- Last length of an oil line in a gear hobbing machine: it lets oil fall on a pair of speed gears.
- Positions in mm along a level line from the mouth of a push-in union for 6 mm tube, whose socket is 14 deep.
- The line passes 8 mm holes from 18 to 86, and a 6.1 mm hole from 233 to 255.
- The gears' teeth lie at 276 to 300. Their axes are 102 below the line, one 50 to the left and the other 85 to the right.
- Tip radii are 57 left and 84 right, or the reverse when the pair is swapped.
- Ceiling 18 above the line; door at 331.
- Flow about 0.2 l/min, a fifth of the pump's 1 l/min.
- It is fitted from the gear side, with the walls already in place.
- Warm oil, steady vibration. 60 a year.

At 0.2 l/min the oil leaves a 4 mm bore at 3.3 cm³/s / 0.126 cm² = 0.27 m/s. That is too slow to spray, so the mouth has to be above the teeth and point down.

The pipe reaches 302 mm along the line, 14 of them in the union, and turns down once. The mouth is 288 mm from the union, over the middle of the gear faces, and 22 mm below the line. With the larger gear on the left, its tips still clear the mouth's edge by about 9 mm.

The only bend lies beyond the last wall. The straight end can therefore be pushed through all the holes into the union, which grips it. The 6.1 mm hole steadies the free end without a clip.

Copper tube 6 x 1 bends by hand tooling to a 15 mm radius, and 7 mm of straight tube after the bend aims the oil.

The part in CadQuery (millimetres):

```python
"""Speed gear jet, in the machine's coordinates: the union's mouth is at (-305, 132, 552), the line runs along +y, and z is up."""

import cadquery as cq

PIPE_D, PIPE_WALL, PIPE_BEND, PIPE_SOCKET = 6, 1, 15, 14
JET_UNION_AT = cq.Vector(-305, 115, 552)
UNION_HALF = 17
SPEED_WALL = 387

start_y = JET_UNION_AT.y + UNION_HALF - PIPE_SOCKET
end_y = SPEED_WALL + 33
end_z = JET_UNION_AT.z - 22

path = (
    cq.Workplane("YZ", origin=(JET_UNION_AT.x, 0, 0))
    .moveTo(start_y, JET_UNION_AT.z)
    .lineTo(end_y - PIPE_BEND, JET_UNION_AT.z)
    .tangentArcPoint((PIPE_BEND, -PIPE_BEND))
    .lineTo(end_y, end_z)
)

result = (
    cq.Workplane("XZ", origin=(JET_UNION_AT.x, start_y, JET_UNION_AT.z))
    .circle(PIPE_D / 2)
    .circle(PIPE_D / 2 - PIPE_WALL)
    .sweep(path)
)
```
